This is the magnetic part of an induction motor's rotor. It turns at up to 24,000 rpm and passes 0.88 N·m to the shaft.

The stator around it is 85 mm long, with a 40 mm bore and 18 slots. We want an air gap of 0.3 mm a side, where the flux density peaks at about 0.5 T. The shaft's seat is plain and round, 22.04 mm in diameter, and ends at a 25.5 mm shoulder.

An aluminium cage will be cast into your part. You decide the number, size and path of its bars. They join end rings that lie on both end faces, between 27 and 38.6 mm in diameter. The molten metal must not escape into the air gap, and the torque should be smooth. We need 3,000 a year.

Stator slots pass the rotor's surface 18 × 400 = 7,200 times a second, and solid steel would heat from eddy currents. So the core is a stack of stamped 0.35 mm electrical steel, 85 mm long to match the stator. Ground to 39.4 mm after casting, it leaves the 0.3 mm gap.

Sixteen round holes of 4.2 mm on a 33.6 mm circle form the bars. With 16 bars against 18 slots, they never all line up at once. They also twist by 20°, one stator slot, which smooths the torque further.

The iron between bars is 2.36 mm wide at its narrowest and carries 0.5 × 7.74 / 2.36 = 1.6 T. Bars of 5 mm would leave 1.56 mm and ask for 2.5 T, past saturation. A closed bridge of 0.8 mm outside each bar holds the molten aluminium in.

The bore is 22 mm, shrunk on with 0.04 mm of interference. At full speed it opens by only about 0.002 mm, so the grip stays.

The model, in FreeCAD:

```python
"""Rotor core."""

import FreeCAD as App
import Part
from FreeCAD import Vector

CORE_L = 85
CORE_BORE = 40
AIR_GAP = 0.3
SLOTS = 18
ROTOR_D = CORE_BORE - 2 * AIR_GAP
ROTOR_BORE = 22
BARS = 16
BAR_D = 4.2
BAR_CIRCLE = 33.6
SKEW = 360 / SLOTS  # the bars turn through one stator slot


def ring(outside, inside, start, end):
    base = Vector(0, 0, start)
    outer = Part.makeCylinder(outside / 2, end - start, base)
    return outer.cut(Part.makeCylinder(inside / 2, end - start, base))


def rotor_bar():
    section = Part.Wire(Part.makeCircle(BAR_D / 2, Vector(BAR_CIRCLE / 2, 0, 0)))
    spine = Part.Wire(Part.makeLine(Vector(0, 0, 0), Vector(0, 0, CORE_L)))
    helix = Part.makeHelix(CORE_L * 360 / SKEW, CORE_L, BAR_CIRCLE / 2)
    sweep = Part.BRepOffsetAPI.MakePipeShell(spine)
    sweep.setAuxiliarySpine(Part.Wire(helix.Edges), False, 0)
    sweep.add(section)
    sweep.build()
    sweep.makeSolid()
    return sweep.shape()


stock = 0

core = ring(ROTOR_D + 2 * stock, ROTOR_BORE - 2 * stock, 0, CORE_L)
bar = rotor_bar()
core = core.cut(
    [bar.rotated(Vector(0, 0, 0), Vector(0, 0, 1), i * 360 / BARS) for i in range(BARS)]
)

result = core
Part.show(result)
```
